The flexible wrist of a charging robot starts at a flat yoke on the end of an air cylinder, and this part must carry the wrist's three rubber mounts and its stop pin from there. About the common axis, the yoke has three M4 threads on a 36 mm circle at 30°, 150° and 270°, the mounts have M6 studs 18 mm long on a 43 mm circle at 90°, 210° and 330°, and the pin, 16 mm across and 100 mm long, must stand at least 80 mm out and bear 100 N sideways at its tip. Two screw heads, 13 mm across and 39 mm above and below the axis, must stay within reach of a key; one is made a year, for indoor use.

Room for the key sets the outside: the screw heads begin 32.5 mm from the axis, so a 64 mm disc just clears them. Being round, it is turned from 6061-T6, and the pin's seat is bored in the same clamping as the face.

Thickness comes from the studs and the pin. At 23 mm the 18 mm studs find full thread with 5 mm to spare. The pin's seat is 17 mm deep, leaving a 6 mm floor and 83 mm of pin outside. The seat is 0.05 mm under size for a press fit; a 100 N blow at the tip makes 9.2 N·m about the seat's middle, or roughly 12 MPa of edge pressure.

The two screw circles are turned 60° to each other, which keeps the M4 heads clear of the 20 mm rubbers. Those heads are sunk 5 mm, below the face the mounts sit on.

The model, in build123d:

```python
"""Wrist plate."""

import math
from build123d import *

CUT = Mode.SUBTRACT
Z = Vector(0, 0, 1)
CLEAR = {3: 3.4, 4: 4.5, 5: 5.5, 6: 6.6, 8: 9}
COUNTERBORE = {3: 6.2, 4: 7.8, 5: 9.5, 6: 11, 8: 14}
LEAD = 0.5  # lead-in chamfer of the pin's seat
WRIST_PLATE_T = 23
STEM_PCD = 43
WRIST_PCD = 36
STOP_PIN_D = 16
STOP_PIN_IN = 17


def ring(count, pcd, first=0):
    """Points on a pitch circle."""
    turns = [math.radians(first + 360 * k / count) for k in range(count)]
    return [(pcd / 2 * math.cos(a), pcd / 2 * math.sin(a)) for a in turns]


def on_z(points, z):
    return [(x, y, z) for x, y in points]


def facing(point, way):
    """The place at a point whose Z axis looks along way."""
    return Plane(origin=point, z_dir=way).location


def bosses(d, points, way, length, mode=Mode.ADD):
    with Locations(*[facing(p, way) for p in points]):
        Cylinder(d / 2, length, align=(Align.CENTER, Align.CENTER, Align.MIN), mode=mode)


def holes(d, points, way, depth, lead=0):
    """Holes from the points along way; tapped ones have their major diameter."""
    bosses(d, points, way, depth, CUT)
    if lead:
        with Locations(*[facing(p, way) for p in points]):
            Cone(d / 2 + lead, d / 2, lead, align=(Align.CENTER, Align.CENTER, Align.MIN), mode=CUT)


def counterbores(size, points, way, depth, sunk):
    holes(CLEAR[size], points, way, depth)
    holes(COUNTERBORE[size], points, way, sunk)


def turned(*steps, mode=Mode.ADD):
    """A body of revolution about Z through (diameter, z) corners."""
    with BuildSketch(Plane.XZ, mode=Mode.PRIVATE) as half:
        Polygon((0, steps[0][1]), *[(d / 2, z) for d, z in steps], (0, steps[-1][1]), align=None)
    revolve(half.sketch, Axis.Z, mode=mode)


with BuildPart() as plate:
    turned((64, 0), (64, WRIST_PLATE_T - 1), (62, WRIST_PLATE_T))
    holes(STOP_PIN_D - 0.05, [(0, 0, WRIST_PLATE_T)], -Z, STOP_PIN_IN, LEAD)
    holes(6, on_z(ring(3, STEM_PCD, 90), 0), Z, WRIST_PLATE_T)
    counterbores(4, on_z(ring(3, WRIST_PCD, 30), WRIST_PLATE_T), -Z, WRIST_PLATE_T, 5)

result = plate.part
```
